Please design the retainer that keeps a swinging wheel arm on its fixed pivot. The robot works in mud and rain, and a technician must get the arm off with a hand key.

Datum is the pivot's outer end, a flat face 10.9 mm across. It has an M8 thread on its axis, which starts 3 mm below the face and ends at 13.5 mm. Round the pivot turns a bronze flange, 28 mm across, whose face lies 0.2 mm below the datum. The retainer must seat on the pivot and leave the flange free to turn.

In a blow the arm pushes outward with 210 N. A moving track passes 7.3 mm outside the datum face. On all but the front pivot, the wheel axle of the arm ahead swings across near the top of its travel, its end 5.8 mm outside that face. Fifty a year.

I make it as a low screw, turned from stainless 303, which cuts easily and doesn't rust into the pivot.

The head is 16 mm across, so it overlaps the bronze flange by nearly 2 mm all round. It seats on the pivot's end, and the 0.2 mm of play below it stays whatever the tightening. At 3.5 mm high it leaves 3.8 mm to the track and 2.3 mm to the end of the passing axle.

A 12 mm stud reaches past the plain mouth and engages 8 mm of thread, far more than 210 N needs. Its first 2 mm under the head stay unthreaded, inside that mouth.

A hexagon head would stand too near that axle, so the key goes inside: a 6 mm socket, 2 mm deep, with 0.5 mm below it for the broach's chips. Thread locker keeps the swinging arm from unscrewing it.

The part in OpenSCAD (millimetres):

```openscad
// Pivot cap.

$fn = 96;

LEAD = 0.5;
PIVOT_CAP_D = 16;
PIVOT_KEY = 6;
PIVOT_THREAD = 8;

CAP_T = 3.5;
CAP_SOCKET = 2;
CAP_CHIP_ROOM = 0.5;
CAP_STUD = 12;
CAP_STUD_LEAD = 0.8;
PIVOT_CAP_SECTION = [
    [0, -CAP_STUD],
    [PIVOT_THREAD / 2 - CAP_STUD_LEAD, -CAP_STUD],
    [PIVOT_THREAD / 2, -CAP_STUD + CAP_STUD_LEAD],
    [PIVOT_THREAD / 2, 0],
    [PIVOT_CAP_D / 2, 0],
    [PIVOT_CAP_D / 2, CAP_T - LEAD],
    [PIVOT_CAP_D / 2 - LEAD, CAP_T],
    [0, CAP_T]
];

eps = 0.01;

function socket_hole(across_flats) = across_flats - (across_flats <= 13 ? 0.1 : 0.25);

// A broached hexagon socket over its drilled hole.
module socket(across_flats, top, depth, chip_room) {
    translate([0, 0, top - depth])
        cylinder(r = across_flats / 2 / cos(30), h = depth + eps, $fn = 6);
    translate([0, 0, top - depth - chip_room])
        cylinder(d = socket_hole(across_flats), h = depth + chip_room + eps);
}

difference() {
    rotate_extrude()
        polygon(PIVOT_CAP_SECTION);
    socket(PIVOT_KEY, CAP_T, CAP_SOCKET, CAP_CHIP_ROOM);
}
```
